At the top of a robot's lamp column, one plate holds the upper ends of six tubes and a small computer board. Datum: the column's axis; front −y; angles from the front.
- It stands on three M4 standoffs, radius 81, at 30, 150 and 270°.
- Six sprung lamp holders hang below, 27 mm across, at radius 83 every 60° from 0°. Each has an M4 screw from above and a 3.8 mm peg 8 mm further out.
- The holders' springs press up lightly; each holder weighs 33 g.
- Board, 60 g: 6 mm above the plate's top (8 mm above its underside) on four M3 points, 92 × 60 apart, centred at y = −36.
- A cable clip's M4 standoff stands at (14.5, 62).
- Cables rise through a 40 mm grommet at (0, 28).
- Other parts begin at radius 115.
- Weight up here makes the robot easier to tip.
- Dry, enclosed. 500 a year.

The load is small and the height is what hurts, so this is a disc of 2 mm aluminium. It weighs about 0.16 kg; the same disc in steel would weigh about 0.5.

A radius of 100 mm covers the holders, which reach 96.5, and keeps 15 mm from the parts outside. The standoffs stand between the holders, close to their circle, so the springs' push has only a short way to go through the sheet.

Each holder gets a 4.5 mm hole for its screw and a 4.2 mm hole for its peg, which stops it from turning and keeps the lamp's pins in line. Threads in 2 mm aluminium would strip, so the board stands on four clinched M3 standoffs, and the cable clip's standoff screws into a clinched M4 nut.

One laser program cuts everything. Tumbling takes off the burrs that could nick a cable, and inside a closed, dry head the aluminium needs no coat.

The model, in CadQuery:

```python
"""Lamp plate. Carries the sprung upper lamp holders and the interface board."""

import math
import cadquery as cq

SIDES = (-1, 1)
CLEAR = {3: 3.4, 4: 4.5, 5: 5.5, 6: 6.6}  # clearance holes
CLINCH = {3: (4.2, 6.3, 1.5), 4: (5.4, 7.9, 2)}  # self-clinching nuts: hole, diameter and height
SHEET = 2
TUBES, TUBE_CIRCLE_R = 6, 83
HOLDER_PEG = 8
CORE_HOLE = (0, 28)
LOOM_CLIP_D, LOOM_CLIP_Y = 13, 62  # nylon P-clip that carries the loom, over the lamp plate
LOOM_HOLE_D = 40
LAMP_PLATE_R = 100
LAMP_SPACER_R = 81
LAMP_SPACER_ANGLES = (30, 150, 270)
INTERFACE = (100, 68)
INTERFACE_Y = -36


def sin(a):
    return math.sin(math.radians(a))


def cos(a):
    return math.cos(math.radians(a))


def polar(r, angle):
    """A place at that radius; the angle counts from the front toward +x."""
    return (r * sin(angle), -r * cos(angle))


def grid(pitch, x=0, y=0):
    return [(x + i * pitch[0] / 2, y + k * pitch[1] / 2) for i in SIDES for k in SIDES]


def clip_reach(d):
    """From the cable in a P-clip to its screw."""
    return d / 2 + 8


TUBE_ANGLES = [k * 360 / TUBES for k in range(TUBES)]
TUBE_PLACES = [polar(TUBE_CIRCLE_R, a) for a in TUBE_ANGLES]
HOLDER_PEGS = [polar(TUBE_CIRCLE_R + HOLDER_PEG, a) for a in TUBE_ANGLES]
LOOM_CLIP_BOLT = (clip_reach(LOOM_CLIP_D), LOOM_CLIP_Y)
LAMP_SPACERS = [polar(LAMP_SPACER_R, a) for a in LAMP_SPACER_ANGLES]
INTERFACE_BOLTS = grid((INTERFACE[0] - 8, INTERFACE[1] - 8), 0, INTERFACE_Y)

t = SHEET
holes = [(CLEAR[4], TUBE_PLACES + LAMP_SPACERS), (4.2, HOLDER_PEGS), (CLINCH[3][0], INTERFACE_BOLTS), (CLINCH[4][0], [LOOM_CLIP_BOLT]), (LOOM_HOLE_D, [CORE_HOLE])]

flat = cq.Workplane("XY").circle(LAMP_PLATE_R).extrude(t)
for d, places in holes:
    flat = flat.faces(">Z").workplane(origin=(0, 0, 0)).pushPoints(places).hole(d)

result = flat
```
